- This ring closes the gap between a robot's torso and its turning neck, and shows the robot's state by light, visible from all sides.
- Datum: a shoulder of 56 mm diameter on the fixed neck post, heights upward. Above it the post is 50 mm in diameter up to +23 mm.
- A bought LED ring, 60 mm outside, sits on the post from −12 to −2 mm.
- Below: the torso's round edge, about 116 mm across, ends at −16.8 mm.
- Above: the neck's cover, 109 mm across, turns from +24.5 mm up. Nothing may touch it.
- Load: its own weight and a knock by hand. Indoor use.
- 25 needed a year.

The ring has to pass light and look like part of the neck, so I turn it from frosted white acrylic rod. At 25 a year a lathe program is enough.

Outside it tapers from 114 to 110 mm, which joins the torso's edge to the slimmer cover. It runs from −16 to +23 mm and leaves 0.8 mm below and 1.5 mm to the turning cover.

A 4 mm web stands on the post's shoulder and is bonded round the 50 mm land with 0.1 mm of clearance, so ring and post centre each other without screws that would cast shadows. Below the web, the skirt hangs round the LED ring. Its inside is 106 mm across, 23 mm from the LEDs all round, which lets the separate points of light blend. The wall is 3 to 5 mm thick.

The part in CadQuery (millimetres):

```python
"""Neck ring, upright about z. The post's shoulder, from which the brief counts heights, lies at z = 198."""

import cadquery as cq

LEAD_IN = 0.5

NECK_RING = (182, 221, 57, 55)  # from z, to z, radius below and above
RING_WEB = (198, 202)
NECK_RING_PROFILE = [
    (NECK_RING[2] - 4, NECK_RING[0]),
    (NECK_RING[2], NECK_RING[0]),
    (NECK_RING[3], NECK_RING[1]),
    (NECK_RING[3] - 4, NECK_RING[1]),
    (NECK_RING[3] - 4, RING_WEB[1]),
    (25.05, RING_WEB[1]),
    (25.05, RING_WEB[0]),
    (NECK_RING[2] - 4, RING_WEB[0]),
]

# a lead-in chamfer on each square outer corner
profile = (
    cq.Sketch()
    .polygon(NECK_RING_PROFILE + NECK_RING_PROFILE[:1])
    .vertices("<Y or >Y or <X")
    .chamfer(LEAD_IN)
    .reset()
)

result = cq.Workplane("XZ").placeSketch(profile).revolve(360, (0, 0, 0), (0, 1, 0))
```
